On the front of a textile vest, a 5 mm cable sheath and a 3.5 mm sensor lead run side by side and must be kept close to the body. Both slide lengthwise by up to 100 mm when the suit is adjusted. If the wearer stumbles, the keeper has to let go before the pull reaches 50 N, without damage, and a helper must be able to open and close it by hand. It sits on the vest's left front panel, on a free patch of 50 × 30 mm. Ten a year.

Letting go at a set pull is the main task, so the closure is sized first. Hook and loop bears 0.1 N/mm² in shear, so a patch as long as the tail, 20 × 20 mm, would bear 400 × 0.1 = 40 N. The loop's two sides share a sideways pull, so it could hold 80 N that way, 30 N over the limit. Both tapes are therefore cut to 10 mm and sewn on next to the loop, one under the tail and one on the base: 2 × 20 × 10 × 0.1 = 40 N, which is 10 N under the limit and is to be tested. A jerk away from the chest peels the patch open at far less, which is to be tested as well. The tail's last 10 mm stays free as a grip.

The keeper is one piece of 20 mm webbing, 1.5 mm thick, cut and folded; soft webbing is sewn straight to the vest and doesn't scratch the sheath. A 36 mm base lies on the panel. From its end the webbing rises, turns back over the cables and comes down to a 20 mm tail above the base, with 2 mm between them for the closed tape.

The loop is 10 mm wide and 7.5 mm high inside. Sheath and lead together take 8.5 mm of that width, so both can slide.

The model, in CadQuery:

```python
"""Sheath keeper."""

import math
import cadquery as cq

WEBBING = 1.5
TAB_W = 20
KEEPER_BASE = 36
KEEPER_TAIL = 20  # hook and loop on the 10 next to the loop only, so that it lets go in time; the last 10 are the grip
KEEPER = [(KEEPER_BASE, 90, WEBBING), (4.5, 90, WEBBING), (7, 90, WEBBING), (1, -90, WEBBING), (KEEPER_TAIL, 0, 0)]


def fold_places(folds):
    """For each fold of a strap that starts along x, three places (x, z, heading) on its middle line, from the bend's start to its end."""
    x, z, heading, out = 0, 0, 0, []
    for run, angle, radius in folds:
        r = math.copysign(radius + WEBBING / 2, angle)
        cx = x + run * math.cos(heading) - r * math.sin(heading)
        cz = z + run * math.sin(heading) + r * math.cos(heading)
        turns = [heading + math.radians(angle) * k / 2 for k in range(3)]
        out.append([(cx + r * math.sin(a), cz - r * math.cos(a), a) for a in turns])
        x, z, heading = out[-1][-1]
    return out


def beside(place, distance):
    """The point at a distance to the left of a place on the middle line."""
    x, z, heading = place
    return x - distance * math.sin(heading), z + distance * math.cos(heading)


*bends, tail = fold_places(KEEPER)
half = WEBBING / 2

# out along one face of the webbing, back along the other
outline = cq.Workplane("XZ").moveTo(0, -half)
for start, middle, end in bends:
    outline = outline.lineTo(*beside(start, -half)).threePointArc(beside(middle, -half), beside(end, -half))
outline = outline.lineTo(*beside(tail[-1], -half)).lineTo(*beside(tail[-1], half))
for start, middle, end in reversed(bends):
    outline = outline.lineTo(*beside(end, half)).threePointArc(beside(middle, half), beside(start, half))
webbing = outline.lineTo(0, half).close().extrude(TAB_W / 2, both=True)

result = webbing
```
